This cover closes the rod end of a 125 mm air cylinder and guides the 36 mm rod. Datum is the tube's end face, and nothing may stand past it, since another part bolts on there. The seat is 128 mm with a step 20 mm in. The retaining ring's inner face is at 10 mm, and its lugs reach in to a 103 mm circle. An air port enters at 24 mm. The piston stops at 40 mm, against a 76 x 50 x 3 mm rubber ring glued to the cover. The cover must hold a wiper 36 x 41 x 12, a U-cup 36 x 44 x 5.8 and a bronze bush 42 mm outside and 17 long. Expect 0.66 MPa and up to 8,100 N from the piston. Yearly need: 400.

The length comes from what sits around the rod. From outside inward there is 12 mm of wiper, a 1.5 mm wall, a 6 mm seal groove, another 1.5 mm wall and 17 mm of bush, 38 mm in all. A 63 mm boss takes the first 10 mm. It passes inside the ring's lugs and ends flush with the tube.

The cover is turned from free-cutting steel, with the rim, bush seat and seal groove cut in one chucking, so the rod runs true to the bore. It is then nickel plated. The U-cup presses on its wall with 0.66 x 503 = 330 N, under 2 MPa in shear, so 1.5 mm is enough.

The rim is 127.9 x 9.8 mm with a groove for a 2.5 mm O-ring. The hub is 78 mm across and reaches 37 mm from the tube's end, which puts the rubber's face at 40. The space around the hub keeps the port open. A 1 mm spigot centres the rubber.

CAD program (CadQuery, mm):

```python
"""Rod cover. Its z axis points into the cylinder, from the face under the retaining ring."""

import cadquery as cq

LEAD_IN, SMALL_LEAD_IN = 0.5, 0.3
TRAVEL_OPEN = 50
TRAVEL_SHUT = 25
TUBE_L = 180
SEAT_D = 128
CIRCLIP_Z = 6
CIRCLIP_T = 4
COVER_D, COVER_T, COVER_Z = SEAT_D - 0.1, 9.8, CIRCLIP_Z + CIRCLIP_T
GASKET_ID = SEAT_D - 4
GASKET_GROOVE_W = 3.4
HUB_D = 78
BUMPER_ID = 50
BUMPER_T = 3
BUMPER_SPIGOT = 1
HEAD_HUB_H = 12  # hub of the cover at the cylinder's other end, from that cover's outer face
BOSS_D, BOSS_H = 63, COVER_Z
ROD_PASS_D = 36.6
BUSH_OD = 42
BUSH_L = 17
ROD_SEAL_D = 44
ROD_SEAL_GROOVE_W = 6
ROD_SEAL_DEEP = 13.5
WIPER_D = 41
WIPER_DEEP = 12
PISTON_H = 40
PISTON_Z = COVER_Z + HEAD_HUB_H + BUMPER_T + TRAVEL_OPEN
ROD_HUB_Z = PISTON_Z + PISTON_H + TRAVEL_SHUT + BUMPER_T
ROD_HUB_H = TUBE_L - COVER_Z - ROD_HUB_Z
ROD_NOMINAL = 36


def half_section(points):
    """The half section of a round piece, from (diameter, z) corners."""
    return cq.Workplane("XZ").polyline([(d / 2, z) for d, z in points]).close()


def band(inner, outer, z, width):
    """The half section of a plain ring or groove."""
    return half_section([(inner, z), (outer, z), (outer, z + width), (inner, z + width)])


def cover_rim():
    """The cover's rim, from the outer face inward."""
    return [(COVER_D - 2 * SMALL_LEAD_IN, 0), (COVER_D, SMALL_LEAD_IN), (COVER_D, COVER_T - SMALL_LEAD_IN), (COVER_D - 2 * SMALL_LEAD_IN, COVER_T)]


def cover_hub(height):
    """The inner side of a cover: a hub with a spigot for the bumper."""
    end = height + BUMPER_SPIGOT
    return [(HUB_D, COVER_T), (HUB_D, height - LEAD_IN), (HUB_D - 2 * LEAD_IN, height), (BUMPER_ID - 0.1, height), (BUMPER_ID - 0.1, end - SMALL_LEAD_IN), (BUMPER_ID - 0.1 - 2 * SMALL_LEAD_IN, end)]


GASKET_GROOVE = (GASKET_ID, (COVER_T - GASKET_GROOVE_W) / 2, GASKET_GROOVE_W)
ROD_COVER_END = ROD_HUB_H + BUMPER_SPIGOT
ROD_COVER_BOSS = [(BOSS_D - 2 * LEAD_IN, -BOSS_H), (BOSS_D, LEAD_IN - BOSS_H), (BOSS_D, 0)]
WIPER_SEAT = [(WIPER_D + 0.6, -BOSS_H), (WIPER_D, 0.3 - BOSS_H), (WIPER_D, WIPER_DEEP - BOSS_H), (ROD_PASS_D, WIPER_DEEP - BOSS_H)]
BUSH_SEAT = [(BUSH_OD + 2 * LEAD_IN, ROD_COVER_END), (BUSH_OD, ROD_COVER_END - LEAD_IN), (BUSH_OD, ROD_COVER_END - BUSH_L), (ROD_PASS_D, ROD_COVER_END - BUSH_L)]
ROD_SEAL_GROOVE = (ROD_SEAL_D, ROD_SEAL_DEEP - BOSS_H, ROD_SEAL_GROOVE_W)

AXIS = ((0, 0, 0), (0, 1, 0))

cover = (
    half_section([*ROD_COVER_BOSS, *cover_rim(), *cover_hub(ROD_HUB_H), *BUSH_SEAT, *WIPER_SEAT[::-1]])
    .revolve(360, *AXIS)
    .cut(band(GASKET_ID, SEAT_D, *GASKET_GROOVE[1:]).revolve(360, *AXIS))
    .cut(band(ROD_NOMINAL, *ROD_SEAL_GROOVE).revolve(360, *AXIS))
)

result = cover
```
